A burette rests sideways against two fixed posts on a laboratory clamp. This soft cover protects the glass and stops it sliding along the post.

- Post: 7.0 mm diameter at its foot, 14.7 mm high, tapering 1.5° a side. Six ribs stand 0.3 mm proud over the lower 11 mm.
- Glass: 9 to 20 mm diameter, crossing the post at right angles, pressed on with 11 to 23 N.
- The back of a 20 mm barrel must clear metal 1 mm below the post's seat.
- With the jaw shut, the opposing finger comes to 8.5 mm from the post axis.
- Must stay on in use, yet pull off by hand when worn.
- Wiped with water, detergent or 70% ethanol at 5 to 60 °C; never autoclaved.
- 80,000 needed each year.

A plain cylinder would let the barrel slide toward the user, so this cover has a waist. The groove is centred 10 mm above the seat, which keeps a 20 mm barrel clear of the metal behind. Its sloping sides centre glass of different diameters.

The head is 7.2 mm in radius, which retains the glass and stays inside the 8.5 mm limit. A domed crown gives incoming glass a smooth edge.

I injection mould it in TPE, soft enough to grip glass and to stretch. The bore starts at 6.3 mm, 0.7 mm under the post, and follows its taper. The ribs bite in further, so no adhesive is needed and a worn cover can be pulled off.

The 15 mm bore leaves 0.3 mm above the post, so the cover reaches its seat. A split cavity releases the waist, and a core pin forms the bore.

The model, in build123d:

```python
"""Fixed sleeve."""

from math import radians, tan
from build123d import *

DRAFT = 2
DEEP_DRAFT = 1.5
UPRIGHT = (Align.CENTER, Align.CENTER, Align.MIN)
SEAT_Z = 6.3
POST_D = 7
POST_TOP = 21
SLEEVE_TOP, SEAM_W, SEAM_H = 25, 0.4, 0.1
FOOT_R, WAIST_R, WAIST_Z, HEAD_R, HEAD_Z, CROWN = 6.8, 5.3, 10, 7.2, 15.5, 1
STRETCH, TIP_GAP = 0.7, 0.3


def drafted(depth, angle=DRAFT):
    """How far a wall leans over its depth."""
    return depth * tan(radians(angle))


def post(d, height):
    with BuildPart() as part:
        Cone(d / 2, d / 2 - drafted(height, DEEP_DRAFT), height, align=UPRIGHT)
        fillet(part.edges().sort_by(Axis.Z)[-1], 2)
    return part.part


def sleeve_bore(seat_z):
    return post(POST_D - STRETCH, POST_TOP - seat_z + TIP_GAP)


def sleeve(profile, seat_z, seam_top):
    """A cap turned from its half profile, with the seam of its split mould."""
    with BuildPart() as cap:
        with BuildSketch(Plane.XZ):
            add(profile)
        revolve()
        with BuildSketch(Plane.XZ):
            add(profile)
            mirror(about=Plane.YZ)
            offset(amount=SEAM_H, kind=Kind.INTERSECTION)
            Rectangle(3 * HEAD_R, seam_top, align=(Align.CENTER, Align.MIN), mode=Mode.INTERSECT)
        extrude(amount=SEAM_W / 2, both=True)
        add(sleeve_bore(seat_z), mode=Mode.SUBTRACT)
    return cap.part


top = SLEEVE_TOP - SEAT_Z
waist, brow = (WAIST_R, WAIST_Z), (HEAD_R, top - CROWN)
with BuildSketch() as profile:
    with BuildLine():
        Polyline((0, top), (0, 0), (FOOT_R, 0))
        TangentArc((FOOT_R, 0), waist, tangent=(0.15, 1))
        Polyline(waist, (HEAD_R - 0.3, HEAD_Z), (HEAD_R, HEAD_Z), brow)
        TangentArc((0, top), brow, tangent=(1, 0))
    make_face()
    for corner, r in ((waist, 3), (brow, 2.4)):
        fillet(profile.vertices().sort_by_distance(corner)[0], r)

result = sleeve(profile.sketch, SEAT_Z, HEAD_Z)
```
